Sixteen rollers guide the rails on which a 40 kg circuit breaker is pulled out of its cradle. Design the axle that holds one roller on the cradle's wall.

- The wall is 4 mm mild steel sheet, and its hole can be made to suit.
- The roller has a 10 mm bore and is 9 mm wide. It runs next to the wall's inner face, must turn freely and may not come off. The rail bears on it 5 mm from the wall.
- Worst load: half the breaker, 196 N, hangs 290 mm in front of the first roller, and the next one is 58 mm behind. That puts 196 x 348 / 58 = 1.2 kN on the first.
- Inside, there is room up to 15 mm from the wall and 11 mm round the axis.
- Outside, nothing may stand proud, as each wall's earth lug partly covers one axle.
- It is never taken off again. Quantity: 48,000 a year.

With 48,000 a year and a joint that is never undone, a headed rivet with a shoulder is the simplest axle. It is cold headed from C10C, which is soft enough to form and then to rivet.

The 9.9 mm shoulder gives the roller 0.1 mm of play in its bore. It is 9.2 mm long for a roller 9 mm wide. Since the shoulder stops on the wall, riveting clamps the sheet and not the roller.

An 8 mm shank passes through the wall. Its end is spread to 10 mm in a countersink 1 mm deep, so it finishes flush under the earth lug.

The shank is the weakest section: 1,200 N x 5 mm / 50.3 mm³ is about 120 MPa in bending.

The head is 14 mm across and 2.7 mm high. It overlaps the roller's bore by 2 mm all round, and the whole stud ends 11.9 mm from the wall.

The part in build123d (millimetres):

```python
"""Rail stud."""

import math
from functools import cache
from build123d import *

def polar(centre, radius, angle):
    return (centre[0] + radius * math.cos(math.radians(angle)), centre[1] + radius * math.sin(math.radians(angle)))


def heading(a, b):
    return math.degrees(math.atan2(b[1] - a[1], b[0] - a[0]))


def corners(points):
    """Each corner of an outline: its place, its radius, the heading into it and the turn that it makes."""
    for before, here, after in zip([points[-1], *points], points, [*points[1:], points[0]]):
        way = heading(before, here)
        yield here[:2], here[2] if len(here) > 2 else 0, way, (heading(here, after) - way + 180) % 360 - 180


ORIGIN = (0, 0)
PLAY = 0.2  # end play of levers and links
SLIP = 0.1  # off a seat for a blanked cam or wheel, or a headed stud
EDGE = 0.3  # chamfer on the ends of turned pieces
RIVET_SINK = 1  # depth of the countersink that a rivet is set flush in
WALL_X = 141.5
SHEET = 4
RAIL_T, RAIL_PLAY = 4, 0.5  # to each flange of a roller
OUTER_X = 134.5
TREAD_START = WALL_X - OUTER_X - RAIL_T - RAIL_PLAY
TREAD_END = TREAD_START + RAIL_T + 2 * RAIL_PLAY
RAIL_ROLLER_W, STUD_D = TREAD_END + 1.5, 10
RAIL_STUD = (8, STUD_D - SLIP, RAIL_ROLLER_W + PLAY, 14, 2.7)  # shank, shoulder and its length, head and its height
PLANES = {"x": lambda at: Plane.YZ.offset(at), "y": lambda at: Plane.XZ.offset(-at), "z": lambda at: Plane.XY.offset(at)}
RIGHT = (1, 0, 0)
REAR = (0, 1, 0)
UP = (0, 0, 1)
AXES = {"x": RIGHT, "y": REAR, "z": UP}


def outline(points):
    """A face through corners (u, v) or (u, v, radius)."""
    if sum(turn for *_, turn in corners(points)) < 0:
        points = points[::-1]
    runs = []
    for at, r, way, turn in corners(points):
        half = math.radians(abs(turn) / 2)
        crown = polar(at, r / math.cos(half) - r, way + turn / 2 + math.copysign(90, turn))
        runs.append([polar(at, -r * math.tan(half), way), crown, polar(at, r * math.tan(half), way + turn)] if r else [at])
    edges = []
    for run, following in zip(runs, [*runs[1:], runs[0]]):
        edges += [Edge.make_three_point_arc(*run)] if len(run) > 1 else []
        edges += [Edge.make_line(run[-1], following[0])] if math.dist(run[-1], following[0]) > 1e-6 else []
    return Face(Wire(edges))


def rounds(axis, d, centres, start, end, mode=Mode.ADD, draft=0):
    """Bosses or holes along an axis, d across at start."""
    length, way = abs(end - start), Vector(AXES[axis]) * math.copysign(1, end - start)
    seats = [Plane(PLANES[axis](start).from_local_coords(c), z_dir=way) for c in centres]
    small = d / 2 - length * math.tan(math.radians(draft))
    add([Solid.make_cone(d / 2, small, length, seat) if draft else Solid.make_cylinder(d / 2, length, seat) for seat in seats], mode=mode)


def turned(steps, start=0, bore=0, edge=EDGE):
    """A round piece along z from start: steps are (diameter, where it ends). Both ends are chamfered."""
    points = []
    for (d, end), begin in zip(steps, [start, *[end for _, end in steps]]):
        points += [(d / 2, begin), (d / 2, end)]
    (r0, z0), (r1, z1) = points[0], points[-1]
    if edge:
        points = [(r0 - edge, z0), (r0, z0 + edge), *points[1:-1], (r1, z1 - edge), (r1 - edge, z1)]
    revolve(Plane.XZ * outline([(bore / 2, z0), *points, (bore / 2, z1)]), Axis.Z)


def shoulder_rivet(shank, shoulder, length, head, head_h):
    """From its shoulder; the shank is set flush in the plate."""
    with BuildPart() as rivet:
        turned([(shank, 0), (shoulder, length), (head, length + head_h)], -SHEET, edge=0)
        chamfer(rivet.edges().sort_by(Axis.Z)[-1], EDGE)
        rounds("z", shank + 2 * RIVET_SINK, [ORIGIN], -SHEET, RIVET_SINK - SHEET, draft=45)
    return rivet.part


@cache
def make_rail_stud():
    return shoulder_rivet(*RAIL_STUD)


result = make_rail_stud()
```
